A roller keeps the helicopter's drive belt tight, and we need the fixed axle it runs on. Measure from the belt's middle plane, both ways alike. The roller's two ball bearings have 17 mm bores and sit from 21 to 31 mm. Two cage plates stand from 54 to 60 mm; the axle passes through slots 17.2 mm wide in them and must slide along these as the belt wears. On each side a loose sleeve fills the axle from 31 to 54 mm, and keeps the bearing in its place.

At 69 mm, outside each plate, an M8 screw crosses the axle in the direction of the slots. A spring on each screw presses the axle against the belt with 370 N, through a washer. The axle must slide freely on both screws. It doesn't rotate. Expect belt dust and steady vibration; 40 a year.

Bearings and slots both call for 17 mm, so the axle is plain ground bar, with no step to turn. It leaves 0.2 mm of play in the slots.

The springs push at 69 mm and the bearings push back at 26, so the bar bends with 370 N × 43 mm = 16 N m. On 17 mm that is 33 MPa, almost nothing for 42CrMo4. The strong steel is there for the surface, which slides in the slots.

Two cross holes of 8.5 mm clear the M8 screws. Being parallel, they also keep the axle from turning with the bearings. The bar is 160 mm long, which leaves 6.75 mm of metal beyond each hole. The ends are faced and chamfered by 1 mm, so that the axle threads through plates and bearings without scoring them.

The model, in build123d:

```python
"""Idler axle."""

import math
from collections import namedtuple
from build123d import *

UP, DOWN, FORE, AFT, LEFT, RIGHT = (Vector(v) for v in ((0, 0, 1), (0, 0, -1), (-1, 0, 0), (1, 0, 0), (0, -1, 0), (0, 1, 0)))
SIDES = (-1, 1)  # left and right, or front and rear


def sin(degrees):
    return math.sin(math.radians(degrees))


def tan(degrees):
    return math.tan(math.radians(degrees))


AXLE_D = 17
TENSIONER_X = 69
PITCH = {3: 0.5, 4: 0.7, 5: 0.8, 6: 1, 8: 1.25, 10: 1.5, 12: 1.75, 16: 2}
Hole = namedtuple("Hole", "at along d depth kind pitch", defaults=("drill", None))  # kind: drill, ream, tap (through), blind tap, counterbore


def outline(points, plane=Plane.XY):
    """A face through corners (x, y) or (x, y, radius)."""
    corners = []
    for before, here, after in zip(points[-1:] + points[:-1], points, points[1:] + points[:1]):
        p, radius = Vector(here[:2]), here[2] if len(here) > 2 else 0
        a, b = (Vector(before[:2]) - p).normalized(), (Vector(after[:2]) - p).normalized()
        half = a.get_angle(b) / 2
        corners.append([p + a * (radius / tan(half)), p + (a + b).normalized() * (radius / sin(half) - radius), p + b * (radius / tan(half))] if radius else [p])
    edges = []
    for corner, following in zip(corners, corners[1:] + corners[:1]):
        if len(corner) == 3:
            edges.append(Edge.make_three_point_arc(*corner))
        if (following[0] - corner[-1]).length > 1e-6:
            edges.append(Edge.make_line(corner[-1], following[0]))
    face = Face(Wire(edges))
    return plane.location * (face if face.normal_at().Z > 0 else -face)


def chamfered(points):
    """The corners (radius, z) of a turned profile; a third number chamfers that corner."""
    corners = []
    for before, here, after in zip(points[-1:] + points[:-1], points, points[1:] + points[:1]):
        p = Vector(here[:2])
        corners += [p + (Vector(other[:2]) - p).normalized() * here[2] for other in (before, after)] if len(here) > 2 else [p]
    return [(p.X, p.Y) for p in corners]


def profile(points, axis="Z"):
    """The half section of a turned piece, to revolve about z or x."""
    return outline(chamfered(points), Plane.XZ) if axis == "Z" else outline([(h, r) for r, h in chamfered(points)], Plane.XY)


def ring(bore, outside, z0, z1, edge=0):
    return [(r, z, edge) if edge and r else (r, z) for r, z in ((bore / 2, z0), (outside / 2, z0), (outside / 2, z1), (bore / 2, z1))]


def rod(start, way, d, length):
    return Solid.make_cylinder(d / 2, length, Plane(Vector(start), z_dir=way))


def tap_drill(hole):
    """Diameter and depth of the hole under a thread."""
    pitch = hole.pitch or PITCH[hole.d]
    return round(hole.d - pitch + 0.01, 1), hole.depth + (3 * pitch if hole.kind == "blind tap" else 0)


def drill(holes):
    """Cuts the holes from the piece in hand, and then the core holes under blind threads."""
    for cuts in ([(hole, hole.d, hole.depth) for hole in holes], [(hole, *tap_drill(hole)) for hole in holes if hole.kind == "blind tap"]):
        if cuts:
            add([rod(Vector(hole.at) - Vector(hole.along) * 0.5, hole.along, d, depth + 0.5) for hole, d, depth in cuts], mode=Mode.SUBTRACT)


CROSS_BAR = ring(0, AXLE_D, -TENSIONER_X - 11, TENSIONER_X + 11, 1)
AXLE_HOLES, ANCHOR_HOLES = ([Hole((AXLE_D / 2, 0, side * TENSIONER_X), FORE, d, AXLE_D + 1, kind) for side in SIDES] for d, kind in ((8.5, "drill"), (8, "tap")))
points = CROSS_BAR
holes = AXLE_HOLES
axis = "Z"

with BuildPart() as piece:
    revolve(profile(points, axis), Axis.Z if axis == "Z" else Axis.X)
    drill(holes)

result = piece.part
```
